A screwdriver-turned setting dial that links a trimmer on a circuit board to the scale on the cover above.

- Datum: the trimmer's axis and the board's top face.
- Trimmer: top at 3.4, with a through slot 1.96 × 1.06 in its rotor. At mid-travel the slot's length lies at right angles to the line from the axis to the scale's middle. The dial must grip it without play.
- Cover: underside at 5.1, outer face at 7.1, hole 5.8. The dial must not come out through it.
- Travel: 120° each way from the scale's middle. The cover must take the end load, not the trimmer.
- Two 2 mm pegs hang from the cover down to 3.7 for this, 4.3 from the axis. Seen from the front they stand 5° and 75° clockwise of the scale's middle.
- The user reads the setting from the dial itself.
- Flame-retardant, indoor use; 200,000 a year.

A small coloured part with a blade, a flange and a pointer is one injection moulding, in flame-retardant polycarbonate.

From below: a blade 2 × 1.1, 3 long, presses into the rotor's slot with 0.04 of interference, so there is no play and no glue. A flange 6.2 across sits on the trimmer from 3.4 to 4.7. It is larger than the 5.8 hole, so the cover retains it, with 0.4 free above.

A round lug of 2 mm, 3.1 from the axis, grows out of the flange. It points midway between the pegs, but on the opposite side. With the pegs at 4.3 it touches one after 120° either way, and the cover takes the force.

The stem is 5.0 in the 5.8 hole and ends at 8.4, 1.3 proud of the cover. Its screwdriver slot, 0.8 wide and 1.2 deep, runs out to the edge on one side only and so serves as the pointer.

The model, in build123d:

```python
"""Dial, on the trimmer's axis. The board's top face lies at z = 83.6, and +y points to the scale's middle."""

from build123d import *

PLATEAU = 90.7
WALL = 2
PEG_D = 2
BOARD_Z = 82
BOARD_T = 1.6
BOARD_TOP = BOARD_Z + BOARD_T
TRIMMER_H = 3.4
BLADE = (2, 1.1)
DIAL_LUG = Vector(3.1, 0).rotate(Axis.Z, 230)
FLANGE = (BOARD_TOP + TRIMMER_H, PLATEAU - WALL - 0.4)
ADD = Mode.ADD
CUT = Mode.SUBTRACT


def prism(sketch, start, end, plane=Plane.XY, draft=0, mode=ADD):
    """A sketch extruded between two levels of a plane, narrowing toward the end."""
    way = Vector(0, 0, end - start).normalized()
    solids = extrude(sketch, abs(end - start), way, mode=Mode.PRIVATE).solids()
    if draft:
        solids = [s.draft(s.faces() - s.faces().filter_by(Plane.XY), Plane((0, 0, 0), z_dir=way), draft) for s in solids]
    return add([plane.offset(start) * s for s in solids], mode=mode)


def block(us, vs, levels, plane=Plane.XY, draft=0, mode=ADD, r=0):
    with BuildSketch() as s, Locations((sum(us) / 2, sum(vs) / 2)):
        Rectangle(abs(us[1] - us[0]), abs(vs[1] - vs[0]))
        if r:
            fillet(s.vertices(), r)
    return prism(s.sketch, *levels, plane, draft, mode)


def rounds(places, d, levels, plane=Plane.XY, draft=0, mode=ADD):
    with BuildSketch() as s, Locations(*places):
        Circle(d / 2)
    return prism(s.sketch, *levels, plane, draft, mode)


def span(half, middle=0):
    return middle - half, middle + half


def outline(*corners):
    """A face from corners (u, v) or (u, v, radius)."""
    with BuildSketch() as s:
        Polygon(*[c[:2] for c in corners])
        for c in corners:
            if len(c) > 2:
                fillet(s.vertices().sort_by_distance((*c[:2], 0))[0], c[2])
    return s.sketch


def revolved(*corners):
    with BuildPart() as p:
        with BuildSketch(Plane.XZ):
            add(outline(*corners))
        revolve()
    return p.part


under, over = FLANGE
with BuildPart() as p:
    add(revolved((0, under), (3.1, under), (3.1, over), (2.5, over), (2.45, 92, 0.2), (0, 92)))
    rounds([DIAL_LUG], PEG_D, FLANGE)
    block(span(BLADE[0] / 2), span(BLADE[1] / 2), (under, under - 3))  # pressed into the trimmer's rotor
    block(span(0.4), (-1.5, 3), (92, 90.8), mode=CUT)  # slot and pointer

result = p.part
```
